Design the finned block of an air-cooled refrigerant condenser. It passes about 800 W to room air of up to 30 °C: 500 W taken from a bath plus 300 W of compressor power.

The refrigerant runs in six copper hairpins of 9.5 mm outside diameter. Their twelve legs form a grid two deep and six high, 36 mm apart both ways. They are pushed through and then expanded.

Take the middle of that grid as datum. End plates stand 278 mm apart along the tubes. Between base and shelf there are 238.8 mm, centred on the grid. A foam filter's back lies 30.3 mm upstream, and the fan's shroud 68 mm downstream. Fine lint gets past the filter and is vacuumed out now and then. One block per machine, 2,000 machines a year.

About 800 W at a small temperature difference calls for area, so I fill the space with thin plates. There are 86 fins of 60 × 230 mm, each 0.2 mm thick. Less the tube holes, both faces add up to about 2.2 m². At an assumed 30 W/m²K the mean difference between fin and air is 800 / (2.2 × 30) = 12 K.

The pitch is 3.2 mm, which leaves 3 mm of clear gap. Closer fins would add area but hold the lint. Every fin has collars as tall as the pitch, the last one too, so the stack is 86 × 3.2 = 275.2 mm long and leaves 2.8 mm between the end plates. An 87th fin would bring it to 278.4 mm, which is 0.4 mm too long.

A year's output is then 172,000 identical fins, which justifies a fin press. The press draws a collar round each hole. A hairpin can't be pushed through a whole stack of 9.5 mm holes, the tube's own size. So they are pressed at 9.7 mm; expanding the tube then takes up the 0.2 mm and makes it grip. The same legs pass through the end plates, so I ask their designer for 9.7 mm holes too. The collars set the pitch without spacers and give the expanded tube a long contact for heat. Aluminium 3003-H14 is ductile enough for the collars and conducts well.

The model, in build123d:

```python
"""Fin pack, lying on its end: the tubes run along Z from the first fin at z = 0, the block's height is along Y and the air flows along X."""

from build123d import *

Z = Vector(0, 0, 1)
UP = (Align.CENTER, Align.CENTER, Align.MIN)
M4_CLEAR = 4.8
TUBE = (9.5, 0.7, 19)
FIN_T, FIN_PITCH, FINS, FIN_DEPTH, FIN_H, TUBE_PITCH, LEVELS = 0.2, 3.2, 86, 60, 230, 36, 6
FIN_HOLE = TUBE[0] + 0.2  # lets the hairpins through before they are expanded


def places(spots, out=0):
    return [Plane(Vector(p) + way * out, z_dir=way).location for p, way in spots]


def pegs(spots, d, start, end, mode=Mode.ADD):
    with Locations(*places(spots, start)):
        Cylinder(d / 2, end - start, align=UP, mode=mode)


def holes(spots, d=M4_CLEAR, start=-3, end=3):
    pegs(spots, d, start, end, Mode.SUBTRACT)


def axis(way=Z, at=(0, 0, 0)):
    return [(Vector(at), way)]


with BuildPart() as p:
    with Locations(*[Z * (k * FIN_PITCH) for k in range(FINS)]):
        Box(FIN_DEPTH, FIN_H, FIN_T, align=UP)
    with GridLocations(TUBE_PITCH, TUBE_PITCH, 2, LEVELS):
        pegs(axis(), FIN_HOLE + 2 * FIN_T, 0, FINS * FIN_PITCH)  # the last fin has its collars too
        holes(axis(), FIN_HOLE, 0, FINS * FIN_PITCH)

result = p.part
```
